We need a filler piece for a brick-built toy robot. Two of them, stacked, fill a gap of 6.4 mm between a sensor and the brick above it. A third ties two beams to the brick below and takes about 6 N downward from an axle bearing.

Above and below, the neighbours follow one grid. Measured from the middle of the piece, studs stand at ±4 and ±12 mm one way and ±4 mm the other. They are 4.88 mm across and 1.7 mm high. The piece must grip the studs below and offer the same studs on top. Other pieces stand beside it on the 8 mm grid, so it has to stay inside 32 × 16 mm.

Children press it on and pull it off by hand, many times, indoors. We need 300,000 a year.

Two of these fill 6.4 mm, so each is 3.2 mm high. It is injection-moulded in ABS, which is stiff enough to hold a press fit and gives enough to be pulled off by hand.

The outside is 31.8 × 15.8 mm, 0.1 mm inside the grid on every side, so that neighbours don't jam. Two rows of studs measure 12.88 mm across their outsides. The side walls are 1.5 mm thick and leave 12.8 mm, so they squeeze the studs by 0.08 mm. Three tubes of 6.51 mm stand between the studs and press on them from the inside.

The hollow is 2.1 mm deep, which clears a 1.7 mm stud and leaves a roof of 1.1 mm. The gripping faces are straight, because draft there would let the studs go. The outside is drafted by half a degree. Everything draws in one direction, so a plain two-plate mould makes it without slides.

CAD program (CadQuery, mm):

```python
"""Spacer plate."""

import cadquery as cq

PITCH = 8
PLATE = 3.2
PLAY = 0.1
STUD_D, STUD_H = 4.88, 1.7  # 0.08 larger than its socket: the clutch, which needs moulds held to 0.02
WALL = 1.5
ROOF = 1.1
TUBE_D, TUBE_BORE = 6.51, 4.6
DRAFT = 0.5  # on deep flat walls
LEAD_IN = 0.2


def span(studs):
    return studs * PITCH - 2 * PLAY


nx = 4
ny = 2
height = PLATE
room = height - ROOF

piece = cq.Workplane("XY").rect(span(nx), span(ny)).extrude(height, taper=DRAFT)

# The hollow of a brick
inside = cq.Workplane("XY").rect(span(nx) - 2 * WALL, span(ny) - 2 * WALL).extrude(room)
piece = piece.cut(inside)

# Clutch tubes under a roof
tubes = (
    cq.Workplane("XY")
    .rarray(PITCH, PITCH, nx - 1, ny - 1)
    .circle(TUBE_D / 2)
    .circle(TUBE_BORE / 2)
    .extrude(room)
)
piece = piece.union(tubes)

studs = (
    cq.Workplane("XY", origin=(0, 0, height))
    .rarray(PITCH, PITCH, nx, ny)
    .circle(STUD_D / 2)
    .extrude(STUD_H)
)
piece = piece.union(studs).faces(">Z").edges().chamfer(LEAD_IN)

result = piece
```
